This plate ties a wrist-driven prosthetic hand to the back of the forearm. Origin on the wrist axis, +y to the back of the arm, -z to the elbow.

- Hinge arch below: top at y 26, 66 mm wide with 20 mm corners, back to z -27.5; a 5 mm pilot, 2 high, at z -18.
- Two cuffs below, 47 wide: radius 30 at z -51.5, radius 34 at z -100, tops at y 26, and 0.5 higher on the 8 mm binding along each edge. Their 25 by 1.5 mm straps must pass over the plate.
- Cover above: 2 mm wall, lower edge through y 28.5, 26.8 and 12.5 at z -3, -28 and -130. M3 countersunk screws enter it from the skin side at x ±6, ±9.5, ±17, ±15 and z -12, -22.5, -76, -117.5.
- Tension wheel, 17 mm, at z -76, pushed down to y 28.5 against a 9 mm spring.
- Steel bar, 23 by 1.5, front face at z -115, foot at y 27.5.

The arch brings 10.8 N·m when the wearer leans. Rain, -20 to 45 °C. 400 a year.

The plate has to follow a limb on one side and locate cover, wheel and bar on the other, at 400 a year. Sintered PA12 does both in one piece without a tool.

A flat deck at y 28.5 leaves 2.5 mm over arch and cuffs, and 2 mm over the cuffs' bindings. It stands inside the cover with 0.2 mm of play and so locates it. A 5.3 mm hole takes the arch's pilot, which places the arch before the screws go in.

At each strap the sides are cut away over 27 mm. The strap dips through there and lies on a curved web, so it pulls the plate down onto the cuff.

On the deck stands a cup, 17.4 mm in bore and 2.3 high, that guides the wheel; a pocket 0.8 deep centres the spring. The bar stands in a slot 1.8 mm wide, which leaves 0.3 mm to drop it in. The heads of the rear four screws are countersunk into its underside, so that the cuffs can lie against it.

CAD program (CadQuery, mm):

```python
"""Forearm plate."""

import math
import cadquery as cq

SIDES = (-1, 1)
PLATE_T = 1.5
ARCH_HALF, ARCH_TOP, ARCH_CORNER = 33, 26, 20  # half width, top, corner radius
ARCH_CROWN_T = 6
ARCH_PILOT, ARCH_PILOT_Z = (5, 2), -18  # it locates the arch in the plate
ARM_ROWS = [(-128, 19, 29), (-126.5, 22, 32), (-122, 25, 35), (-113, 27, 37.5), (-98, 27.5, 39.3), (-76, 26, 40),
            (-52, 22.7, 39.7), (-30, 18.4, 38.7), (-16, 14.6, 37.6), (-9, 11.6, 36.6), (-5.2, 8.2, 35.6), (-4, 5.6, 34.9)]  # z, half width, top
ARM_WALL = 2
ARM_WIDEST_Y, ARM_WIDEST_SLOPE = 25, 7
DECK_Y = 28.5
SEAM_LINE = [(DECK_Y, -3), (26.8, -28), (12.5, -130)]  # y, z: between plate and cover; it falls faster behind the arch
SKIRT_LINE, SKIRT_ROUND = [(21, -27), (13.6, -87)], 1.2  # y, z: the lower edge of the plate's skirt; the corners beside the straps
SCREW_ROWS = [(6, ARCH_TOP - ARCH_CROWN_T, -12, 12), (9.5, 22.6, -22.5, 10), (17, 23.4, -76, 10), (15, 24.2, -117.5, 8)]  # x, y, z, length
COVER_SCREWS = [(side * x, y, z) for x, y, z, _ in SCREW_ROWS for side in SIDES]
CUFFS = {"upper": (30, -51.5), "lower": (34, -100)}  # outer radius, middle
CUFF_W = 47
BINDING_W = 8
BINDING_T = 0.5
STRAP_W = 25
STRAP_SLOT = 3
STRAP_CROWN = 4  # the strap's arc over the plate is this much tighter than the cuff
WHEEL_Z = -76
WHEEL_D = 17
WHEEL_CUP = (20.6, 2.3)  # diameter, height: the wheel's lower flange runs in it
WHEEL_SPRING, WHEEL_SPRING_SEAT = (0.7, 9, 5.4, 8.5), 0.8  # wire, outside, fitted and free length; depth in the deck
PRINT_PLAY = 0.2  # a side, where a sintered face runs
SLIP = 0.3  # in all, where it locates
TRIM_AT = (0, 32.5, -115)
TRIM_BAR = (23, 7.5, 2, 1)  # width, height, rounding, depth in the deck


def polar(radius, angle, centre=(0, 0)):
    return (centre[0] + radius * math.cos(math.radians(angle)), centre[1] + radius * math.sin(math.radians(angle)))


DECK = cq.Plane(origin=(0, DECK_Y, WHEEL_Z), xDir=(0, 0, 1), normal=(0, 1, 0))


def oval(z, x0, x1, y0, y1, below, above, count=32):
    """A full oval between these sides: 2 is an ellipse, 6 nearly square."""
    points = []
    for k in range(count):
        u, v = polar(1, 360 * k / count)
        power = above if v > 0 else below
        reach = (abs(u) ** power + abs(v) ** power) ** (-1 / power) / 2
        points.append(cq.Vector((x0 + x1) / 2 + (x1 - x0) * u * reach, (y0 + y1) / 2 + (y1 - y0) * v * reach, z))
    return cq.Wire.assembleEdges([cq.Edge.makeSpline(points, periodic=True, parameters=list(range(count + 1)))])


def evenly(rows, count=20):
    """Rows at even steps, on smooth curves that pass through the given ones and never overshoot them."""
    steps = [math.hypot(b[0] - a[0], max(abs(v - u) for u, v in zip(a[1:5], b[1:5]))) for a, b in zip(rows, rows[1:])]
    rates = [[(v - u) / step for u, v in zip(a, b)] for a, b, step in zip(rows, rows[1:], steps)]
    slopes = [rates[0], *([2 * p * q / (p + q) if p * q > 0 else 0 for p, q in zip(a, b)] for a, b in zip(rates, rates[1:])), rates[-1]]
    for i in range(count):
        run, k = i * sum(steps) / (count - 1), 0
        while k < len(steps) - 1 and run > steps[k]:
            run, k = run - steps[k], k + 1
        t = run / steps[k]
        yield [(1 - t) ** 2 * ((1 + 2 * t) * a + run * p) + t * t * ((3 - 2 * t) * b + (run - steps[k]) * q)
               for a, b, p, q in zip(rows[k], rows[k + 1], slopes[k], slopes[k + 1])]


def lofted(rows):
    return cq.Workplane(obj=cq.Solid.makeLoft([oval(*row) for row in rows]))


def arm_skin(wall=0):
    """The forearm piece; with a wall, the room inside it. It is widest below the seam."""
    first, last = ARM_ROWS[0][0], ARM_ROWS[-1][0]
    rows = []
    for z, half, top in ARM_ROWS:
        widest = ARM_WIDEST_Y + z * math.tan(math.radians(ARM_WIDEST_SLOPE))
        inset = wall * (1 - 2 * (z - first) / (last - first))
        rows.append((z + inset, wall - half, half - wall, 2 * widest - top + wall, top - wall, 3, 3))
    return lofted(evenly(rows, 30))


def arm_room():
    """What the arch and the cuffs take up under the forearm piece."""
    front = CUFFS["upper"][1] + CUFF_W / 2
    room = (
        cq.Workplane("XY", origin=(0, ARCH_TOP - ARCH_HALF, front))
        .box(2 * ARCH_HALF, 2 * ARCH_HALF, -front, centered=(True, True, False))
        .edges("|Z").fillet(ARCH_CORNER)
    )
    for radius, middle in CUFFS.values():
        room = room.union(
            cq.Workplane("XY", origin=(0, ARCH_TOP - radius, middle + CUFF_W / 2 + PRINT_PLAY))
            .circle(radius).extrude(-2 * CUFF_W)
        )
        for side in SIDES:
            room = room.union(
                cq.Workplane("XY", origin=(0, ARCH_TOP - radius, middle + side * (CUFF_W - BINDING_W) / 2))
                .circle(radius + BINDING_T).extrude(BINDING_W / 2 + PRINT_PLAY, both=True)
            )
    return room


def countersink():
    """The room of an ISO 10642 M3 screw and its driver. The cover screws go in from the skin side."""
    return (
        cq.Workplane("XZ")
        .polyline([(0, -10), (1.7, -10), (1.7, -1.66), (3.5, 0.14), (3.5, 6), (0, 6)]).close()
        .revolve(360, (0, 0, 0), (0, 1, 0))
        .rotate((0, 0, 0), (1, 0, 0), 90)
    )


def strap_slots():
    """The ways of both straps over the plate's webs."""
    slots = cq.Workplane("XY")
    for radius, middle in CUFFS.values():
        crown = radius - STRAP_CROWN
        slots = slots.union(
            cq.Workplane("XY", origin=(0, DECK_Y - crown, middle))
            .circle(crown + STRAP_SLOT).circle(crown).extrude((STRAP_W + 2) / 2, both=True)
        )
        for side in SIDES:
            slots = slots.union(
                cq.Workplane("XY", origin=(side * (0.7 * crown + 10), 0, middle))
                .box(20, 2 * DECK_Y + 1, STRAP_W + 2)
            )
    return slots


def below_seam():
    return (
        cq.Workplane("YZ")
        .polyline([*SEAM_LINE, (-20, SEAM_LINE[-1][1]), (-20, SEAM_LINE[0][1])]).close()
        .extrude(ARCH_HALF, both=True)
    )


def trim_bar_room():
    """The bar stands in a slot of the deck and one of the cover, and the cords draw it against their front walls."""
    width, height, rounding, sunk = TRIM_BAR
    return (
        cq.Workplane("XY", origin=(TRIM_AT[0], DECK_Y - sunk + height / 2, TRIM_AT[2]))
        .rect(width + SLIP, height + SLIP).extrude(-PLATE_T - SLIP)
        .edges("|Z").fillet(rounding + SLIP / 2)
    )


# the skirt ends at the lower strap
plate = arm_skin().intersect(below_seam()).intersect(
    cq.Workplane("XY", origin=(0, 0, CUFFS["lower"][1])).box(100, 100, 200, centered=(True, True, False))
)
# the deck stands inside the cover, and locates it
plate = plate.union(arm_skin(ARM_WALL + PRINT_PLAY))
plate = plate.cut(cq.Workplane(DECK).rect(400, 200).extrude(50))
plate = plate.cut(arm_room()).cut(strap_slots())

# the skirt's lower edge, rounded beside the straps
plate = plate.cut(
    cq.Workplane("YZ")
    .polyline([*SKIRT_LINE, *((0, z) for _, z in SKIRT_LINE[::-1])]).close()
    .extrude(ARCH_HALF, both=True)
)
(skirt_y0, skirt_z0), (skirt_y1, skirt_z1) = SKIRT_LINE
skirt_normal = cq.Vector(0, skirt_z0 - skirt_z1, skirt_y1 - skirt_y0)
plate = (
    plate.faces(cq.selectors.ParallelDirSelector(skirt_normal))
    .edges("|X")
    .filter(lambda edge: any(abs(edge.Center().z - middle) < STRAP_W / 2 + 2 for _, middle in CUFFS.values()))
    .fillet(SKIRT_ROUND)
)

plate = plate.cut(trim_bar_room())

# a cup for the tension wheel
plate = plate.union(
    cq.Workplane(DECK).circle(WHEEL_CUP[0] / 2).circle(WHEEL_D / 2 + PRINT_PLAY).extrude(WHEEL_CUP[1])
)
plate = plate.cut(cq.Workplane(DECK).circle(WHEEL_SPRING[1] / 2 + SLIP).extrude(-WHEEL_SPRING_SEAT))

plate = plate.cut(
    cq.Workplane("XZ", origin=(0, ARCH_TOP, ARCH_PILOT_Z))
    .circle((ARCH_PILOT[0] + SLIP) / 2).extrude(ARCH_TOP, both=True)
)

screw_room = countersink()
for at in COVER_SCREWS:
    plate = plate.cut(screw_room.translate(at))

result = plate
```
